Between a servo's second gear and its output sits one free-running gear that meshes with both. Set z = 0 at its lower face, on the axis of a fixed, ground 1.0 mm steel pin.

Both mates turn on one axis, 5.7 mm away, with 25° teeth. The driver has 9 teeth, module 0.292, 3.36 mm over the tips and 0.526 mm thick at the pitch circle, from z −0.35 to 2.03; the step is 3.33 to 1. The driven wheel has 22 teeth, module 0.393, 9.20 mm over the tips and 0.505 mm thick at the pitch circle, from z 2.1 to 6.15; the step is 3.14 to 1.

Below, a 2.8 mm wide pinion end at z −0.07 carries it; a fixed ceiling lies at 6.3. The room is 10.0 mm across, narrowing to 3.95 above z 2.7.

It turns at about 355 rpm and passes on 47 mN m at stall, greased. 500,000 are needed yearly.

The two steps give 30 teeth on the wheel and 7 on the pinion, and I mould both as one piece so that no joint carries the torque. At stall the pinion's teeth carry 47 / 1.38 = 34 N. Acetal suits that load and slides well on a greased steel pin.

With so few teeth, a standard form would leave the pinion weak. Its teeth are 1.78 modules thick at the pitch circle and the mating wheel's are thinner to match. About 0.53 mm of wall remains between root and bore.

The wheel is 1.85 mm thick and stays below the driven wheel. The pinion is 4.38 mm long and covers the driven wheel's full face. The gear ends at z 6.23, which leaves 0.07 mm under the ceiling. The bore has 0.04 mm of play on the pin.

Three pin gates fill the wheel evenly. They sit in dimples 0.25 mm deep, outside the ring on which the gear rests, so their pips never rub.

The part in FreeCAD (millimetres):

```python
"""Third gear."""

import FreeCAD as App
import Part
from FreeCAD import Vector
from math import acos, cos, pi, radians, sin, tan

UPPER_SEAM = 15.2
EDGE = 0.12
RUN = 0.04
OUTPUT_X, PIN_X = -5.6, 0.1
MOTOR_X = 5.7
BLOCK_TOP = 25.2
BLOCK_T = 0.9
BLOCK_CEILING = BLOCK_TOP - BLOCK_T
DECK_TOP = UPPER_SEAM
STAGES = [(10, 58, MOTOR_X - PIN_X), (9, 38, PIN_X - OUTPUT_X), (9, 30, PIN_X - OUTPUT_X), (7, 22, PIN_X - OUTPUT_X)]
MODULES = [2 * centres / (pinion + wheel) for pinion, wheel, centres in STAGES]
PRESSURE_ANGLE = 25
FORMS = [(1.88, 1.3, 0.66), (1.93, 1.3, 0.71), (1.8, 1.24, 0.75), (1.78, 1.19, 0.7)]
ROOT_ROUND = 0.3  # in modules
BACKLASHES, TIP_CLEARANCE = [0.05, 0.03, 0.03, 0.03], 0.05  # the first stage has room for its nylon to swell
FACES = [0.7, 0.9, 1.85, 4.05]  # of the wheels
END_PLAY = 0.07  # at each thrust face
WHEEL_GAPS = [0.4, 0.35, 0.25]  # wider than end play and tilt together
FIRST_Z = DECK_TOP + 0.45
SECOND_Z = FIRST_Z + FACES[0] + WHEEL_GAPS[0]
THIRD_Z = SECOND_Z + FACES[1] + WHEEL_GAPS[1]
GATE_RADII = [2.8, 3.4, 2.2, 2.2]  # a ring of pin gates under each wheel, clear of its thrust face
GATES, GATE_D, GATE_PIP_H = 3, 0.5, 0.15
DIMPLE_D, DIMPLE_DEPTH = 1.3, 0.25  # keeps each gate's pip below the running face
PIN_D = 1.0


def polar(radius, angle, z=0.0):
    return Vector(radius * cos(angle), radius * sin(angle), z)


def spline(points):
    curve = Part.BSplineCurve()
    curve.interpolate(points)
    return curve.toShape()


def teeth(z, module, count, thickness, tip, mate_tip, turn=0.0):
    """Involute teeth with round roots; thickness, tip and the mate's tip are in modules at the pitch circle, and a tooth points along turn."""
    alpha, involute = radians(PRESSURE_ANGLE), lambda a: tan(a) - a
    pitch_r = module * count / 2
    base_r, tip_r, root_r = pitch_r * cos(alpha), pitch_r + tip * module, pitch_r - mate_tip * module - TIP_CLEARANCE
    start_r = root_r + ROOT_ROUND * module
    half = lambda r: thickness / count + involute(alpha) - involute(acos(min(base_r / r, 1)))
    radii = [start_r + (tip_r - start_r) * (k / 5) ** 1.3 for k in range(6)]
    step = 2 * pi / count
    edges = []
    for a in (radians(turn) + k * step for k in range(count)):
        rising, falling = [[polar(r, a + side * half(r), z) for r in radii] for side in (-1, 1)]
        edges += [
            spline(rising),
            Part.Arc(rising[-1], polar(tip_r, a, z), falling[-1]).toShape(),
            spline(falling[::-1]),
            Part.Arc(falling[0], polar(root_r, a + step / 2, z), polar(start_r, a + step - half(start_r), z)).toShape(),
        ]
    return Part.Face(Part.Wire(edges))


def wheel_teeth(z, stage):
    """A stage's wheel, with a tooth on +x."""
    module, (pinion_tooth, pinion_tip, wheel_tip) = MODULES[stage], FORMS[stage]
    return teeth(z, module, STAGES[stage][1], pi - pinion_tooth - BACKLASHES[stage] / module, wheel_tip, pinion_tip)


def pinion_teeth(z, stage, facing):
    """A stage's pinion, with a gap facing its wheel."""
    count = STAGES[stage][0]
    return teeth(z, MODULES[stage], count, *FORMS[stage], facing + 180 / count)


def gate_pip():
    """What a pin gate leaves on the floor of its dimple."""
    return Part.makeCone(GATE_D / 2, (GATE_D + EDGE) / 2, GATE_PIP_H, Vector(0, 0, DIMPLE_DEPTH - GATE_PIP_H))


stage = 2
height = BLOCK_CEILING - END_PLAY - THIRD_Z
facing = 180
shaft = PIN_D

wheel = wheel_teeth(0, stage).extrude(Vector(0, 0, FACES[stage]))
pinion = pinion_teeth(FACES[stage], stage + 1, facing).extrude(Vector(0, 0, height - FACES[stage]))
gear = wheel.fuse(pinion).removeSplitter()

gear = gear.cut(Part.makeCylinder((shaft + RUN) / 2, height))
gear = gear.cut(Part.makeCone((shaft + RUN) / 2 + EDGE, (shaft + RUN) / 2, EDGE))

for k in range(GATES):
    gate = polar(GATE_RADII[stage], 2 * pi * k / GATES)
    gear = gear.cut(Part.makeCone(DIMPLE_D / 2, DIMPLE_D / 2 - EDGE, DIMPLE_DEPTH, gate))
    gear = gear.fuse(gate_pip().translated(gate))

result = gear.removeSplitter()
Part.show(result)
```
